This tube guides 40 mm balls between two foam wheels and out of a launcher. It also carries the wheels' mount, and turns by hand about its own axis.

Distances run forward from its rear end:
- 0 to 34: turns in a collar bored 49.15. At 12.5 an M3 screw, its tip 23.1 from the axis, must hold it endways.
- 37.7: an M3 stop screw on the far side.
- 56.5: an M3 screw on the far side holds a strip spring, 7 wide, its inner face 23.9 from the axis. The strip dips into the bore between 75 and 93.
- 69.5: M3 screws on both sides hold the wheels' mount, bored 49.25.
- 79: an M3 screw, 36 degrees off the top toward the near side, holds a ring, bored 49.25.
- 118.5: wheel axes above and below; wheels 90 across, 18 wide, 34.8 apart at the closest.

The mouth, about 155 out, takes a 50 N push.

The bore is 42 throughout, 1 mm clear round the ball, with a lead-in at the rear. Outside, the tube is 49 for journal, mount and ring, and tapers from 88.5 on to 45 at the mouth. The wall is thus 3.5 at the rear, still 2.9 or more under the flats where screws need thread, and 1.5 at the end.

It is turned from 6061 tube, then milled, and anodised for the journal. A groove 3.3 wide and 45.4 across lets the retaining screw in while the barrel turns.

At their closest the wheels cut the wall over about 45 mm, so the two windows are 57 long. They leave side strips 12 wide and a full ring, 10 long, at the mouth. A downward push there bends the strips with 50 × 67 = 3,350 N mm; their section of 168 mm³ sees 20 MPa. Sideways I estimate 50.

Flats are milled for the spring and the stop screw. A slot 9 wide lets the spring into the bore.

The part in CadQuery (millimetres):

```python
"""Barrel. Its axis is x and its rear end lies at x = 70.5, so each x here is 70.5 more than the distance from that end; +y is the far side, +z the top."""

import math
import cadquery as cq

BORE = 42
STOP_SCREW_X = 108.2
STOP_SEAT = 24.3
STOP_SEAT_X = (104, 116)
BARREL_X, BARREL_D, MOUTH_D, TAPER_X = (70.5, 227), 49, 45, 159
GROOVE_X = 83
GROOVE_W = 3.3
GROOVE_D = 45.4
WINDOW_X, WINDOW_Z, WINDOW_R = (160, 217), 6, 14
SPRING_SEAT = 23.9
SPRING_SCREW_X = 127
SPRING_SLOT_X, SPRING_SEAT_X, SPRING_SLOT_W, SPRING_SLOT_R = (144, 167), (121, 149), 9, 3
SIDE_SCREW_X = 140
RING_SCREW_X = 149.5
RING_SCREW_ANGLE = 36

RING_SCREW_WAY = (0, math.cos(math.radians(90 + RING_SCREW_ANGLE)), math.sin(math.radians(90 + RING_SCREW_ANGLE)))


def make_barrel():
    (x0, x1), r, g = BARREL_X, BARREL_D / 2, (GROOVE_X - GROOVE_W / 2, GROOVE_X + GROOVE_W / 2)
    barrel = (
        cq.Workplane("XY")
        .polyline([
            (x0, BORE / 2 + 1), (x0, r - 0.6), (x0 + 0.6, r),
            (g[0], r), (g[0], GROOVE_D / 2), (g[1], GROOVE_D / 2), (g[1], r),
            (TAPER_X, r), (x1, MOUTH_D / 2), (x1, BORE / 2), (x0 + 1, BORE / 2),
        ])
        .close()
        .revolve(360, (0, 0, 0), (1, 0, 0))
    )

    window = (
        cq.Workplane("XY")
        .box(WINDOW_X[1] - WINDOW_X[0], 60, 40 - WINDOW_Z, centered=(False, True, False))
        .edges("|Y").edges("<Z").fillet(WINDOW_R)
        .translate((WINDOW_X[0], 0, WINDOW_Z))
    )
    barrel = barrel.cut(window).cut(window.mirror("XY"))
    barrel = barrel.cut(cq.Workplane("XZ").center(SIDE_SCREW_X, 0).circle(3 / 2).extrude(30, both=True))

    for (a, b), y in ((SPRING_SLOT_X, 15), (SPRING_SEAT_X, SPRING_SEAT), (STOP_SEAT_X, STOP_SEAT)):  # slot and seat of the ball spring, seat of the stop screw
        barrel = barrel.cut(
            cq.Workplane("XY")
            .box(b - a, 30 - y, SPRING_SLOT_W, centered=(False, False, True))
            .edges("|Y").fillet(SPRING_SLOT_R)
            .translate((a, y, 0))
        )

    for x in (SPRING_SCREW_X, STOP_SCREW_X):
        barrel = barrel.cut(cq.Workplane("XZ").center(x, 0).circle(3 / 2).extrude(-30))
    ring_screw = cq.Plane(origin=(RING_SCREW_X, 0, 0), xDir=(1, 0, 0), normal=RING_SCREW_WAY)
    return barrel.cut(cq.Workplane(ring_screw).circle(3 / 2).extrude(30))


result = make_barrel()
```
